Under one corner of a compass, a recess 19 x 21 mm with 3.5 mm corners, 2.2 mm deep, opens to two mechanisms that this piece must close in against grit, without standing out of the base, which is a measuring face. From the recess's centre, an adjuster at (-4.1, -5.3) mm rests its 7.9 mm shoulder on the inner face and must be reached by a screwdriver through its 5.9 mm head; at (4.5, 0.3) a push button 5.45 mm across ends its stroke on the inner face, where a gloved thumb can bring 50 N. The case has metal for fixings at (5.5, 6.5) and (5.5, -6.5); the piece comes off for service, must be non-magnetic, and is made 2,000 times a year.

A flat plate does all of this: 2 mm aluminium 5052-H32, laser cut, countersunk and anodised. Seated in the recess it stays 0.2 mm inside the base. It measures 18.6 x 20.6 mm with 3.3 mm corners, so there is 0.2 mm all round for a soft sealant.

The button's push falls between the two fixings, 13 mm apart. Taking an 8 mm wide strip as a beam, 50 x 13 / 4 = 163 N mm gives 163 / (8 x 2² / 6) = 31 MPa, far below the alloy's yield.

A 6.2 mm hole lets the adjuster's head through with 0.15 mm round it, and still catches its 7.9 mm shoulder. The fixings are M2 countersunk screws in 2.2 mm holes. Their 90 degree sinks are 4.5 mm across, which keeps the heads out of the measuring face.

The part in FreeCAD (millimetres):

```python
"""Cover."""

from math import cos, radians, sin

import FreeCAD as App
import Part
from FreeCAD import Vector

MODULE = 0.4
RING_TEETH = 152
PINION_TEETH = 17
PINION_R = MODULE * (RING_TEETH + PINION_TEETH) / 2
PINION_ANGLE = -57
PINION_HEAD = 6
COVER_AT = (22.5, -23)
COVER_SIZE = (19, 21)
COVER_R = 3.5
COVER_T = 2
COVER_SCREWS = [(28, -29.5), (28, -16.5)]
COVER_CLEAR = 2.2
SINK_D = 4.5


def polar(r, angle):
    return r * cos(radians(angle)), r * sin(radians(angle))


PINION_AT = polar(PINION_R, PINION_ANGLE)

width = COVER_SIZE[0] - 0.4
length = COVER_SIZE[1] - 0.4
cover = Part.makeBox(width, length, COVER_T, Vector(-width / 2, -length / 2, 0))
upright = [e for e in cover.Edges if e.BoundBox.ZLength > COVER_T / 2]
cover = cover.makeFillet(COVER_R - 0.2, upright)

pinion = Vector(PINION_AT[0] - COVER_AT[0], PINION_AT[1] - COVER_AT[1], 0)
cover = cover.cut(Part.makeCylinder((PINION_HEAD + 0.2) / 2, COVER_T, pinion))

# the screws sink into the underside
for x, y in COVER_SCREWS:
    at = Vector(x - COVER_AT[0], y - COVER_AT[1], 0)
    cover = cover.cut(Part.makeCylinder(COVER_CLEAR / 2, COVER_T, at))
    # 90 degree countersink: as high as its radius
    cover = cover.cut(Part.makeCone(SINK_D / 2, 0, SINK_D / 2, at))

result = cover
Part.show(result)
```
